- Links a toothed drive belt to the side of a travelling carriage.
- Datum: the carriage's vertical side face, at the middle between two M8 threads that lie level, 70 apart along the travel.
- The belt's clamp is a block 72 wide and 130 long. Its flat underside lies 47.2 above the datum and its middle 55 out from the face. Four M8 bolts come down through it, on a pattern of 46 across by 96 along.
- Load: up to 1.5 kN either way along the travel, 59 above the datum and 55 out, reversing at every start and stop.
- The belt's height must be set to suit its pulleys on assembly, by up to 1 mm.
- Other brackets begin 195 to each side.
- Damp cellar. 12 a year.

A level seat above a vertical face asks for an angle, and folding gives it in one piece: 8 mm S235, laser cut, folded once, then drilled, tapped and painted. At 12 a year a welded angle would cost more work for the same shape.

The seat reaches 91 mm out, to the far edge of the clamp block, and both legs are 130 wide, as long as the block. The belt's pull runs along that width, so the seat is loaded in its own plane, where it is stiffest. The four clamp bolts go into M8 threads in the seat, eight millimetres deep, so nobody has to hold nuts underneath.

The lower leg ends 30 below its two bolts. With 1.5 kN acting 59 above them and 70 between them, each bolt sees about 1,260 N up or down and half the pull along the travel. The 55 mm reach also draws one of them outward with about 1,180 N. Their holes are 10 mm, so the bracket can move 1 mm up or down to bring the belt level with its pulleys before it is tightened.

In holes that wide only friction holds the bracket, against about 1,470 N across each bolt. An M8 bolt of class 8.8, tightened to 25 N m, clamps with about 17 kN. Less the outward pull, that holds about 1,580 N even at a friction of 0.1. But a bare M8 head bears on a ring less than 1 mm wide round a 10 mm hole, and would sink in and lose that force. So each of the two bolts needs a washer 16 across and 1.6 thick under its head, and must be 20 long.

The part in build123d (millimetres):

```python
"""Belt bracket. The origin lies on the carriage's side face, level with the top of the seat, 47.2 above the brief's datum; x points out from the face, y along the travel and z up."""

from collections import namedtuple
from functools import cache
from build123d import *

X, Y, Z = Vector(1, 0, 0), Vector(0, 1, 0), Vector(0, 0, 1)
DOWN = (Align.CENTER, Align.CENTER, Align.MAX)
BOTH = (-1, 1)
LOOSE = {5: 6, 6: 7.5, 8: 10, 10: 12, 12: 14.5, 16: 18.5}  # in sheet, and between weldments
RIVET_HOLE = 9.1
RIVET_HEAD = 10.7
BEAM_Z = 2800
BEAM_H = 240
BEAM_TOP = BEAM_Z + BEAM_H
CROSS_SHAFT = 40
Block = namedtuple("Block", "bore height length width bolts foot body hub ring ring_ends grub grub_l grub_at")
TRAVEL_BLOCK = Block(CROSS_SHAFT, 49.2, 184, 54, 137, 18, 35, 48.8, 51.8, (-19, 30.2), 8, 8, 22.2)  # UCP208
SHELF_T = 15
CROSS_Z = BEAM_TOP + SHELF_T + TRAVEL_BLOCK.height
PULLEY_OD = 126
BELT_OUT = 55
CLAMP_L, CLAMP_W, CLAMP_T, CLAMP_SCREWS = 130, 72, 8, (46, 96)
TOOTH_PLATE_T = 10
MOUNT_Z = 3110
MOUNT_BOLTS = 70
CAR_R = 10


def at(x=0, y=0, z=0, up=Z, along=None):
    """A place whose z points up and whose x points along."""
    return Location(Plane((x, y, z), along if along is not None else Y if abs(up.X) > 0.9 else X, up))


def grid(dx, dy):
    return [(i * dx / 2, j * dy / 2) for i in BOTH for j in BOTH]


def drill(points, into, d, depth, sink=0):
    """Holes in the part that is being built; those for rivet nuts are countersunk."""
    sink = RIVET_HEAD if d == RIVET_HOLE else sink
    with Locations(*[at(*p, up=-into) for p in points]):
        if sink:
            CounterSinkHole(d / 2, sink / 2, depth, 90)
        else:
            Cylinder(d / 2, depth, align=DOWN, mode=Mode.SUBTRACT)


def outline(*points):
    """A sketch through corner points, given either way round."""
    turn = sum(a[0] * b[1] - a[1] * b[0] for a, b in zip(points, points[1:] + points[:1]))
    with BuildSketch(mode=Mode.PRIVATE) as sketch:
        Polygon(*(points if turn > 0 else points[::-1]), align=None)
    return sketch.sketch


def folded(points, t, radius):
    """The section of a bent sheet. One face runs through the points, and the metal lies to the left of it."""
    face = [Vector(p) for p in points]
    ways = [(b - a).normalized() for a, b in zip(face, face[1:])]
    lefts = [Vector(-w.Y, w.X) for w in ways]
    back = [p + (a + b) * (t / (1 + a.dot(b))) for p, a, b in zip(face, lefts[:1] + lefts, lefts + lefts[-1:])]
    with BuildSketch(mode=Mode.PRIVATE) as section:
        add(outline(*[(p.X, p.Y) for p in face + back[::-1]]))
        for k in range(1, len(face) - 1):
            outer, inner = (face[k], back[k]) if ways[k - 1].cross(ways[k]).Z > 0 else (back[k], face[k])
            fillet(section.vertices().sort_by_distance(inner)[0], radius)
            fillet(section.vertices().sort_by_distance(outer)[0], radius + t)
    return section.sketch


CLAMP_Z = CROSS_Z + PULLEY_OD / 2
BRACKET_TOP = CLAMP_Z - TOOTH_PLATE_T


@cache
def make_belt_bracket():
    with BuildPart() as bracket:
        extrude(Plane.XZ * folded([(BELT_OUT + CLAMP_W / 2, 0), (0, 0), (0, MOUNT_Z - BRACKET_TOP - 30)], CLAMP_T, CAR_R), CLAMP_L / 2, both=True)
        drill([(BELT_OUT + x, y, 0) for x, y in grid(*CLAMP_SCREWS)], -Z, 8, CLAMP_T)
        drill([(0, s * MOUNT_BOLTS / 2, MOUNT_Z - BRACKET_TOP) for s in BOTH], X, LOOSE[8], CLAMP_T)
    return bracket.part


result = make_belt_bracket()
```
